- What it does: ties together the upper ends of a folding propeller's two pivot sleeves, above the blade roots.
- Datum: rotor axis, z 0 where the spring washers over the blades press; mm.
- Sleeves: 8 outside, at y ±23, ending at z 2. An M5 screw with a 10 mm washer comes down through each and clamps it.
- Spring washers, 14 across, push up with 40 N each.
- Four M3 screws further down, at x ±9.5, y ±4, must be reached from above with a 2.5 mm hex key while the plate is on.
- Each blade pulls outward with 1.8 kN; half of that comes up here.
- Rain and dust, 5,600 rpm. Quantity: 800 a year.

A flat link does this: two round ends, 21 mm across, with a narrower waist. It is milled from flat 6061 bar, 4 mm thick. Both sleeve seats are cut in one set-up, because their spacing decides how evenly the blades sit.

Each seat is 8 mm wide and 2 mm deep, so the sleeve bears on its side and is clamped on its end. A 5.3 mm hole lets the screw through.

The waist is 12 mm wide. Its edge is at x 6, and a 2.5 mm key at x 9.5 passes with 2 mm to spare. The waist also has a 4 mm hole in the middle, which makes it the weakest section: 900 N over 32 mm2 is 28 MPa. The sleeves pull in the lower half only, 1 mm off centre, which adds about 42. The total of 70 MPa is well below 6061's yield. Radii of 6 mm lead into the ends.

The model, in CadQuery:

```python
"""Hub plate. Ties the tops of the two sleeves together; a key passes its waist to the hub screws."""

import cadquery as cq

CLEAR = {2.5: 2.9, 3: 3.4, 4: 4.3, 5: 5.3}  # clearance holes
PIVOT_Y = 23
HUB_END_D = 21
PIVOT_D = 8
HUB_PLATE_T = 4
HUB_WAIST = 12
SIDES = (1, -1)

PIVOTS = [(0, s * PIVOT_Y) for s in SIDES]

plate = (
    cq.Workplane("XY")
    .rect(HUB_WAIST, 2 * PIVOT_Y)
    .extrude(HUB_PLATE_T)
    .pushPoints(PIVOTS)
    .circle(HUB_END_D / 2)
    .extrude(HUB_PLATE_T)
    .edges("|Z")
    .filter(lambda e: abs(abs(e.Center().x) - HUB_WAIST / 2) < 0.01)
    .fillet(6)
)
plate = (
    plate.faces("<Z")
    .workplane(origin=(0, 0, 0))
    .pushPoints(PIVOTS)
    .cboreHole(CLEAR[5], PIVOT_D, HUB_PLATE_T / 2)
    .faces(">Z")
    .workplane(origin=(0, 0, 0))
    .hole(4)
)

result = plate
```
